Two upright gear frames of a walking toy are held at the top by a deck; this piece ties their lower ends together, so that they stay parallel and neither can creep ahead of the other. Each frame offers two bores for 2.4 mm pins, 16.4 mm apart, which start 25 mm from the toy's middle and run through two plates to 37 mm. A gearbox hangs 2.45 mm above the bores' axes, the feet load the tie with about 0.4 N across the toy, and a child pushes it together by hand. The maker needs 100,000 a year.

The forces are small, so the job is to hold shape. Two crossed bars triangulate the space between the frames and stop one from moving ahead of the other, which straight bars alone would resist only by bending. A bar across each end joins them.

The bars are 2.8 mm wide and 1.5 mm thick, with a 1.2 mm rib on both faces that makes them 3.4 mm high. That leaves 0.75 mm under the gearbox.

Four 2.4 mm pins, 12 mm long, reach through both plates of each frame, and their chamfered ends find the bores. The blocks stop the frames at 25 mm from the middle.

It is one ABS injection moulding. The mould parts through the pins' axes, so pins, bars and ribs all release in a straight pull.

The part in CadQuery (millimetres):

```python
"""Brace. The X tie under the gearbox, with its pins' axes at z = 0."""

import math
import cadquery as cq

WALL = 1.5
FRAME_X = 31
PLATE_IN = 3.3
PLATE_OUT = PLATE_IN + WALL
PLATE_RIM = 1.2
BRACE_PIN = (8.2, -12.2)
BRACE_PIN_D = 2.4
BRACE_PIN_L = 12  # through both plates
BRACE_BAR = 2.8
BRACE_RIB = (1.2, 3.4)  # thick, high
BRACE_BLOCK = 3.5
BRACE_WAIST = (8, 4.4)  # where the bars cross


def both(point):
    """A point and its mirror image in x."""
    return [(point[0], point[1]), (-point[0], point[1])]


end = FRAME_X - PLATE_OUT - PLATE_RIM
reach, spread = end - BRACE_BAR / 2, BRACE_PIN[0]
slant = math.degrees(math.atan2(spread, reach))

brace = cq.Workplane("XY").box(*BRACE_WAIST, BRACE_BAR)
for width, height in ((BRACE_BAR, WALL), BRACE_RIB):  # flat bars, and a rib on each face
    bar = cq.Workplane("XY").box(2 * math.hypot(reach, spread), width, height)
    for angle in (-slant, slant):
        brace = brace.union(bar.rotate((0, 0, 0), (0, 0, 1), angle))
    brace = brace.union(
        cq.Workplane("XY").pushPoints(both((reach, 0))).box(width, 2 * spread, height)
    )
brace = brace.union(
    cq.Workplane("XY")
    .rarray(2 * end - BRACE_BLOCK, 2 * spread, 2, 2)
    .box(BRACE_BLOCK, BRACE_BLOCK, BRACE_RIB[1] + 0.2)
)

pins = (
    cq.Workplane("YZ", origin=(end, 0, 0))
    .pushPoints(both((spread, 0)))
    .circle(BRACE_PIN_D / 2)
    .extrude(BRACE_PIN_L)
    .faces(">X")
    .edges()
    .chamfer(0.3)
)
brace = brace.union(pins).union(pins.mirror("YZ"))

result = brace
```
